Four of these carry the stabilised camera under a drone's nose and keep the rotors' shaking out of the picture. That makes 400,000 a year.

Each joins two level plates with a clear gap of 6.7 mm. The upper is 1.3 mm thick, the lower 1.3 to 1.5 mm. The upper plate belongs to the body and has a 5.6 mm hole. The lower plate carries the camera and has a 3 mm hole on the same axis. About 35 g hangs on the four together. The rotors turn at about 103 Hz in hover; I want the camera to swing below 35 Hz in the vertical.

Parts roll close under the lower plate, so stay within 2.5 mm of its underside. There's no room for screws or tools in the gap. It works between 0 and 40 °C and must survive a 1 m drop in the box.

To swing below 35 Hz, 35 g needs less than 1.7 N/mm in all, or 0.42 N/mm a damper. A solid rubber post of this height would be far too stiff, so I make a hollow bell, 7.4 mm across with a 0.55 mm wall. Its flat floor bends as the spring. I estimate 0.25 N/mm each in silicone of about 35 Shore A, which puts the swing at 27 Hz; a sample must confirm it. The hardness belongs on the order: 50 Shore A is about 1.8 times as stiff and would miss, at 36 Hz.

Silicone keeps its softness from 0 to 40 °C. It is moulded round a core and stripped off it through the open upper neck.

Each end is a neck with a lip on either side of its plate, 0.65 mm proud on the side that is pulled through, so the soft heads carry the camera without screws. Whether they hold in the drop is still open. If the packing gives 20 mm, a 1 m drop peaks near 100 times gravity, which is 34 N on the four or 8.6 N on each soft lip. Boxed samples must be dropped before the dampers go into production. The necks are at least 0.05 mm shorter than the plates are thick, which keeps them snug. Below the lower lip is a tail, 1.4 mm across, by which the damper is pulled in. Once the damper is in, the tail is snipped off 1.9 mm under the plate. Moulded to that length, it would reach only 1 mm into the plate's hole and couldn't be gripped. So I mould it 8 mm longer, and about 7.5 mm hangs out below the plate to pull by. The model shows the tail at its full length.

The model, in FreeCAD:

```python
"""Gimbal damper. A thin bell whose flat floor is its spring. It stands on the lower plate at z = 0; both necks are a little shorter than their plates. The tail is shown as moulded, before it is snipped."""

import math
import FreeCAD as App
import Part
from FreeCAD import Vector

WALL = 1.3
CEILING_Z = 50  # underside of the upper plate; this and BASE_Z, the lower plate's underside, are heights in the drone and serve only to give the gap
BASE_Z = 42
DAMPER_D = 7.4
DAMPER_WALL = 0.55
DAMPER_NECKS, DAMPER_LIP, DAMPER_TAIL = (3, 5.6), 0.65, (1.4, 1.9)  # necks in the lower and in the upper plate; what is left of the tail under the lower plate
DAMPER_PULL = 8  # moulded on the tail to pull the damper through the lower plate by, then snipped off


def corners(points):
    """Each corner of an outline: its place, the ways in and out, and its radius."""
    at = [Vector(p[0], 0, p[1]) for p in points]
    return [(p, (p - at[k - 1]).normalize(), (at[(k + 1) % len(at)] - p).normalize(), (*points[k], 0)[2]) for k, p in enumerate(at)]


def outline(points):
    """A closed wire through (r, z) or (r, z, corner radius)."""
    ends = []
    for p, a, b, r in corners(points):
        if r:
            half = a.getAngle(b) / 2
            back = r * math.tan(half)
            middle = p + (b - a).normalize() * (r / math.cos(half) - r)
            ends.append((p - a * back, middle, p + b * back))
        else:
            ends.append((p, None, p))
    edges = []
    for (start, middle, end), after in zip(ends, ends[1:] + ends[:1]):
        if middle is not None:
            edges.append(Part.Arc(start, middle, end).toShape())
        edges.append(Part.LineSegment(end, after[0]).toShape())
    return Part.Wire(edges)


def turned(points):
    """A half section (r, z), turned about z."""
    return Part.Face(outline(points)).revolve(Vector(0, 0, 0), Vector(0, 0, 1), 360)


def damper_hollow():
    """The room in a damper, open to the top."""
    height, r, mouth, t = CEILING_Z - BASE_Z - WALL, DAMPER_D / 2 - DAMPER_WALL, DAMPER_NECKS[1] / 2 - DAMPER_WALL - 0.05, DAMPER_WALL
    return [(0, 1.2 + t), (r, 1.2 + t, 0.4), (r, height - 1.6, 1), (mouth, height - 0.5, 0.6), (mouth, height + WALL + 1)]


height, r, (low, high), (tail_d, tail_l) = CEILING_Z - BASE_Z - WALL, DAMPER_D / 2, (d / 2 for d in DAMPER_NECKS), DAMPER_TAIL
neck, lip = WALL - 0.05, DAMPER_LIP
tail_end = -neck - tail_l - DAMPER_PULL
stud = [(0, tail_end), (tail_d / 2, tail_end), (tail_d / 2, -neck - 1.4), (low + lip, -neck - 0.5), (low + lip, -neck), (low, -neck), (low, 0), (low + lip, 0), (low + lip, 0.5), (low - 0.1, 0.7), (low - 0.1, 1.2)]
bell = [(r, 1.2, 0.9), (r, height - 1.4, 1.5), (high + 0.4, height - 0.6), (high + 0.4, height), (high, height), (high, height + neck), (high + lip, height + neck), (high + lip, height + neck + 0.5), (high, height + WALL + 1)]
damper = turned(stud + bell + damper_hollow()[::-1])

result = damper
Part.show(result)
```
